The front cap closes the nose of a milling spindle, holds its front bearings in place and feeds sealing air round the turning nose. Lengths run from the body's front face, angles from its air drilling.

1. Body: 80 mm outside, 47 mm bore, six M3 threads on a 55 mm circle at 30°, 90° and so on.
2. Bearing: the 47 mm outer ring lies 2.00 mm behind the face and must be clamped without play. A stuck tool can push it forward with 3.3 kN.
3. Air: 1.5 bar from a 3 mm drilling on a 72 mm circle. Pass about 25 l/min, 30 at most, into a ring chamber.
4. Nose: 42 mm across, 24,000 rpm.
5. Cover: 63.9 mm across and 5 mm thick, closing the chamber 9 mm ahead of the face.
6. It must pass an 80 mm clamp and come off without prying.
7. Coolant mist and chips; 1,500 a year.

Clamping the bearing comes first. The spigot is 2.02 mm long against a depth of 2.00 mm, so it meets the ring 0.02 mm before the cap seats. The 3.3 kN push on its end face, 42.5 to 46.35 mm across, gives 3,300 / 269 = 12 MPa.

The cap is turned from stainless 304, against coolant. The 42.5 mm bore clears the nose by 0.25 mm a side.

Air crosses from the body through an O-ring recess and is metered by a 1.3 mm cross drilling. Its flow is an estimate to be tested. The drilling slants 15° so that the drill can enter through the open front, and the chamber wall is coned 15° so that it starts square. The M4 plug thread ends 7.1 mm deep, ahead of this drilling, so the plug cannot cover it.

Flush with the body, the cap gives no grip, so screws in three M4 holes push it off.

CAD program (CadQuery, mm):

```python
"""Front cap. z runs rearward from the cap's front, so the body's front face is at z = 12.

Names in _Z are stations counted from 21 mm ahead of the body's front face.
"""

from math import cos, radians, sin, tan
import cadquery as cq

EDGE = 0.3
SLIP = 0.05
M4 = (4, 0.7)
M3_CLEAR = 3.4
BODY_D = 80
COVER_Z = 7
CAP_Z = 9
BODY_Z = 21
CAP_L = BODY_Z - CAP_Z
COVER_D = 64
COVER_L = 5
COVER_CIRCLE = 55
CAP_CONE, CAP_RECESS, CHAMBER_D, CHAMBER_AT = 4, COVER_Z + COVER_L - CAP_Z, 48, 7
NIP = 0.02  # the cap's spigot is ground to suit, so that it meets the outer rings this much before the cap seats
AIR_D, AIR_L, AIR_SLANT = 1.3, 12.5, radians(15)  # cross drilling that meters the seal air to about 25 l/min
AIR_DRILLING = cq.Plane(
    origin=(CHAMBER_D / 2 - 1, 0, 5.2), xDir=(0, 1, 0), normal=(cos(AIR_SLANT), 0, sin(AIR_SLANT))
)
CHAMBER_FLOOR_D = CHAMBER_D - 2 * (CHAMBER_AT - CAP_RECESS) * tan(AIR_SLANT)
PLUG_AT, PLUG_L = 3, 3
PLUG_TAP = PLUG_AT + PLUG_L + 1.6 * M4[1]  # the seal air's plug seats in the thread's run-out, ahead of the cross drilling
WALL_CIRCLE = 72
SEAL_SINK_D = 6.6
SEAL_SINK = 0.75
FRONT = (30, 47, 9, 36)  # 71906, back to back: they take the cutting thrust one way and the release force the other
FRONT_Z = 23
NOSE_D = 42
SEAL_GAP = 0.25


def section(*points):
    """Half section through the axis, from (diameter, z) corners."""
    return cq.Workplane("XZ").polyline([(d / 2, z) for d, z in points]).close()


def core(thread):
    """Tap drill."""
    return round((thread[0] - thread[1]) * 20) / 20


end = FRONT_Z - CAP_Z + NIP
spigot_d = FRONT[1] - SLIP
bore_d = NOSE_D + 2 * SEAL_GAP

cap = section(
    (COVER_D, 0),
    (COVER_D + 2, 0),
    (BODY_D, CAP_CONE),
    (BODY_D, CAP_L - EDGE),
    (BODY_D - 2 * EDGE, CAP_L),
    (spigot_d, CAP_L),
    (spigot_d, end - EDGE),
    (spigot_d - 2 * EDGE, end),
    (bore_d, end),
    (bore_d, CHAMBER_AT),
    (CHAMBER_FLOOR_D, CHAMBER_AT),
    (CHAMBER_D, CAP_RECESS),
    (COVER_D, CAP_RECESS),
).revolve(360, (0, 0, 0), (0, 1, 0))

cover_holes = (
    cq.Workplane("XY").polarArray(COVER_CIRCLE / 2, 30, 360, 6).circle(M3_CLEAR / 2).extrude(CAP_L)
)
# plugged jacking threads
jacking = cq.Workplane("XY").polarArray(WALL_CIRCLE / 2, 90, 180, 3).circle(M4[0] / 2).extrude(CAP_L)
# seal air
seal_mouth = cq.Workplane("XY", origin=(WALL_CIRCLE / 2, 0, 0))
seal_thread = seal_mouth.circle(M4[0] / 2).extrude(PLUG_TAP)
seal_drilling = seal_mouth.circle(core(M4) / 2).extrude(CAP_L)
seal_sink = (
    cq.Workplane("XY", origin=(WALL_CIRCLE / 2, 0, CAP_L)).circle(SEAL_SINK_D / 2).extrude(-SEAL_SINK)
)
air_drilling = cq.Workplane(AIR_DRILLING).circle(AIR_D / 2).extrude(AIR_L)

result = (
    cap.cut(cover_holes)
    .cut(jacking)
    .cut(seal_thread)
    .cut(seal_drilling)
    .cut(seal_sink)
    .cut(air_drilling)
)
```
